A microphone's shock mount needs a link between its round frame and the fork that tilts on the stand. Measured from the tilt axis, an M5 bolt passes through the link at zero, friction washers of 23 mm press on both its faces with 3.5 mm between them when slack, the fork's floor lies 14 mm out and is 11 mm wide, and a frame sleeve of 7 mm outside diameter and 9 mm length, parallel to the axis, is held at 29.5 mm. The fork must swing at least 180 degrees and the link must pass on 1.5 N m, indoors, on 4,000 mounts a year.

The link is flat and joined to a steel sleeve, so I laser-cut it from 3 mm mild steel and braze the sleeve in. That leaves 0.5 mm of slack between the washers.

A disc of 24 mm covers the 23 mm washers and clears the fork's floor by 2 mm. Straight tangents narrow it to an 11 mm eye round the sleeve. Their slope of 12.7 degrees adds to the swing: the floor meets the edge only after 237 degrees in all, and those edges are the end stops.

The bolt hole is 5.5 mm and the sleeve's hole 7.1 mm, which leaves 0.05 mm all round for braze. Both are wider than the plate is thick, as the laser likes.

The weakest section is across the eye with its hole out. Even if it took the full 1.5 N m, it would see 1,500 / 44 = 34 MPa.

CAD program (FreeCAD, mm):

```python
"""Lug."""

from math import asin, cos, degrees, radians, sin
import FreeCAD as App
import Part
from FreeCAD import Vector

CLEAR = {1.6: 1.8, 2: 2.4, 2.5: 2.7, 5: 5.5}
RING_R = 55.5
BRAZE_GAP = 0.1
PIVOT_X = 85
DISC_R = 12
LUG_T = 3
LUG_EYE_R = 5.5
FERRULE_D = 7
LUG_SLOPE = degrees(asin((DISC_R - LUG_EYE_R) / (PIVOT_X - RING_R)))


def polar(r, angle):
    return r * cos(radians(angle)), r * sin(radians(angle))


def lug_corners():
    """Where the lug's upper edge leaves the disc, and where it meets the eye."""
    eye = polar(LUG_EYE_R, 90 + LUG_SLOPE)
    return polar(DISC_R, 90 + LUG_SLOPE), (eye[0] + RING_R - PIVOT_X, eye[1])


(x0, y0), (x1, y1) = lug_corners()
z = -LUG_T / 2
outline = Part.Wire([
    Part.LineSegment(Vector(x0, y0, z), Vector(x1, y1, z)).toShape(),
    Part.Arc(
        Vector(x1, y1, z),
        Vector(RING_R - PIVOT_X - LUG_EYE_R, 0, z),
        Vector(x1, -y1, z),
    ).toShape(),
    Part.LineSegment(Vector(x1, -y1, z), Vector(x0, -y0, z)).toShape(),
    Part.Arc(Vector(x0, -y0, z), Vector(DISC_R, 0, z), Vector(x0, y0, z)).toShape(),
])
lug = Part.Face(outline).extrude(Vector(0, 0, LUG_T))
lug = lug.cut(Part.makeCylinder(CLEAR[5] / 2, LUG_T, Vector(0, 0, z)))
lug = lug.cut(
    Part.makeCylinder((FERRULE_D + BRAZE_GAP) / 2, LUG_T, Vector(RING_R - PIVOT_X, 0, z))
)

result = lug
Part.show(result)
```
